- Four of these carry a 1.7 kg bedside pump, one under each corner of its case. That makes 40,000 a year.
- Datum: the corner where the case's two outer walls would meet at its underside. The walls lean out 2 degrees as they rise, and their corner has a 4 mm radius.
- The case has a domed hollow there: part of a sphere of 29.3 mm radius, centred 22.3 mm below the datum. It is 7 mm deep at the corner and meets the underside at a radius of 19 mm.
- The underside must stand 2 mm above the bench, because a loudspeaker sounds through it.
- Load: 17 N if the pump is set down on one corner.
- The pump must not slide on a smooth table.
- Splashed, and wiped daily with 70% ethanol or dilute bleach.

EPDM rubber grips a smooth table and withstands ethanol and dilute bleach. At 40,000 a year I compression mould it.

The top is a dome of the same 29.3 mm radius as the hollow, so it beds on its whole face and can be bonded without a screw through the case. The two outer sides continue the case's walls with their 2 degree lean, which leaves no ledge to collect dirt. The inner side is a quarter circle of 19 mm radius.

The shape is symmetrical about the corner's diagonal, so one mould serves all four corners; the feet are only turned in steps of 90 degrees.

The sole lies 2 mm below the case. Inside its 0.8 mm edge rounding it has about 230 mm² of flat face. With the pump on one corner that gives 17 N / 230 mm² = 0.07 N/mm², which hardly compresses the rubber.

The model, in build123d:

```python
"""Foot. The origin is on the bench, 2 mm straight below the datum; z points up, and the foot reaches from there toward -X and -Y."""

from math import radians, tan
from build123d import *

HALF_W = 110
HALF_D = 68
FLOOR_Z = 2
END_DRAFT = 2
DRAFT = 1
BASE_INSET = 4
FOOT_R, FOOT_H = 19, 9


def grid(at, pitch):
    return [(at[0] + i * pitch[0] / 2, at[1] + j * pitch[1] / 2) for i in (-1, 1) for j in (-1, 1)]


def post(at, d, z0, z1, taper=DRAFT):
    """A round boss or cored hole, d across at z0, that narrows by its draft toward z1."""
    base, high = Plane((*at, z0), z_dir=(0, 0, z1 - z0)), abs(z1 - z0)
    return Solid.make_cone(d / 2, d / 2 - high * tan(radians(taper)), high, base) if taper else Solid.make_cylinder(d / 2, high, base)


def slab(sketch, z0, z1, taper=DRAFT):
    """The sketch at z0, drawn to z1 with draft."""
    base = Plane((0, 0, z0), z_dir=(0, 0, z1 - z0))
    with BuildPart() as part:
        extrude(sketch.moved(Pos(0, 0, z0)), abs(z1 - z0), dir=base.z_dir)
        if taper:
            draft(part.faces().filter_by(Plane.XY, reverse=True), base, taper)
    return part.part


def block(at, size, z0, z1, r=0.5, taper=DRAFT):
    with BuildSketch() as plan:
        with Locations(at):
            RectangleRounded(*size, r) if r else Rectangle(*size)
    return slab(plan.sketch, z0, z1, taper)


def base_form(inset, low):
    """The lower case's walls, from the height low up."""
    spread = 2 * ((low - FLOOR_Z) * tan(radians(END_DRAFT)) - BASE_INSET - inset)
    return block((0, 0), (2 * HALF_W + spread, 2 * HALF_D + spread), low, 45, 4 - inset + (low - FLOOR_Z) * tan(radians(END_DRAFT)), -END_DRAFT)


def corner_balls(grow=0):
    """The hollows for the feet."""
    r = (FOOT_R**2 + (FOOT_H - FLOOR_Z) ** 2) / (2 * (FOOT_H - FLOOR_Z))
    return [Solid.make_sphere(r + grow).moved(Pos(*at, FOOT_H - r) * Rot(0, 90, 0)) for at in grid((0, 0), (2 * (HALF_W - BASE_INSET), 2 * (HALF_D - BASE_INSET)))]


FOOT_AT = (HALF_W - BASE_INSET, HALF_D - BASE_INSET)

with BuildPart() as foot:
    add(base_form(0, 0))
    add(corner_balls()[-1], mode=Mode.INTERSECT)
    add(post(FOOT_AT, 2 * FOOT_R, FLOOR_Z + 10, 0, 0), mode=Mode.INTERSECT)
    fillet(foot.faces().sort_by(Axis.Z)[0].edges(), 0.8)

result = foot.part.transformed(offset=(-FOOT_AT[0], -FOOT_AT[1], 0))
```
